- Carries one phase, or earth, from a circuit board buried in a 200 V motor to the cable plug on its outside.
- Datum: the flat outer pad that the plug sits on.
- The plug's contact takes a 1 mm round pin, square to the pad, with its end 5 mm above it.
- The board stands square to the pad. Its near face is 5.0 mm from the plug contact's axis, and it is 1.6 mm thick. Its 1.2 mm hole lies 3.5 mm below the pad, and the joint is soldered on the far side.
- Current: 2.6 A continuous, 7.8 A peak.
- All that lies below the pad is later buried in moulding compound, at up to about 115 °C.
- 240,000 a year.

The plug wants a round 1 mm pin, so I start from 1 mm brass wire rather than sheet, which would give a square one. The wire is pointed, bent once through 90° and gilded over nickel, for a contact that stays clean and a tail that solders. Without the nickel, zinc and copper from the brass would spread through the gold.

From the corner where the two axes cross, the contact leg is 8.5 mm long: 3.5 mm up to the pad and 5 mm beyond it. The tail is 7.6 mm: 5.0 mm to the board, 1.6 mm through it and 1 mm out for the solder.

The bend has a radius of 1.5 mm on the wire's axis. That leaves 2.0 mm of straight wire under the pad and 3.5 mm before the board, so the bend touches neither. Both ends have a 0.2 mm chamfer to find their holes.

At 7.8 A the 0.785 mm² section carries 10 A/mm². Over 15 mm of brass that is about 1.2 milliohm and 0.07 W.

CAD program (build123d, mm):

```python
"""Power pin. The contact stands along +z, the solder tail runs along +y.

The origin is the corner where their axes cross, 3.5 mm below the pad.
"""

from build123d import *

SHEET, SHEETS = 0.35, 120  # thickness and number of the steel sheets in the motor's core, which the board lies behind
STACK = SHEET * SHEETS
STACK_FRONT = -25.8
STACK_REAR = STACK_FRONT - STACK
OUTER_WALL_H = 6.2
BOARD_T = 1.6
RING_BOARD_Z = STACK_REAR - OUTER_WALL_H - BOARD_T
TAIL = 1  # of pins and leads, beyond the board
POWER_Z = -69
POWER_TOP = 34.3
POWER_PIN_D = 1
POWER_PIN_OUT = 5
POWER_PIN_Y = 30.8
POWER_PIN_BEND = 1.5
POWER_PIN_RISE, POWER_PIN_RUN = POWER_TOP + POWER_PIN_OUT - POWER_PIN_Y, POWER_Z - RING_BOARD_Z + TAIL

with BuildPart() as pin:
    with BuildLine():
        FilletPolyline((0, 0, POWER_PIN_RISE), (0, 0, 0), (0, POWER_PIN_RUN, 0), radius=POWER_PIN_BEND)
    with BuildSketch(Plane.XY.offset(POWER_PIN_RISE)):
        Circle(POWER_PIN_D / 2)
    sweep()
    chamfer(pin.faces().sort_by(Axis.Z)[-1].edges() + pin.faces().sort_by(Axis.Y)[-1].edges(), POWER_PIN_D / 5)

result = pin.part
```
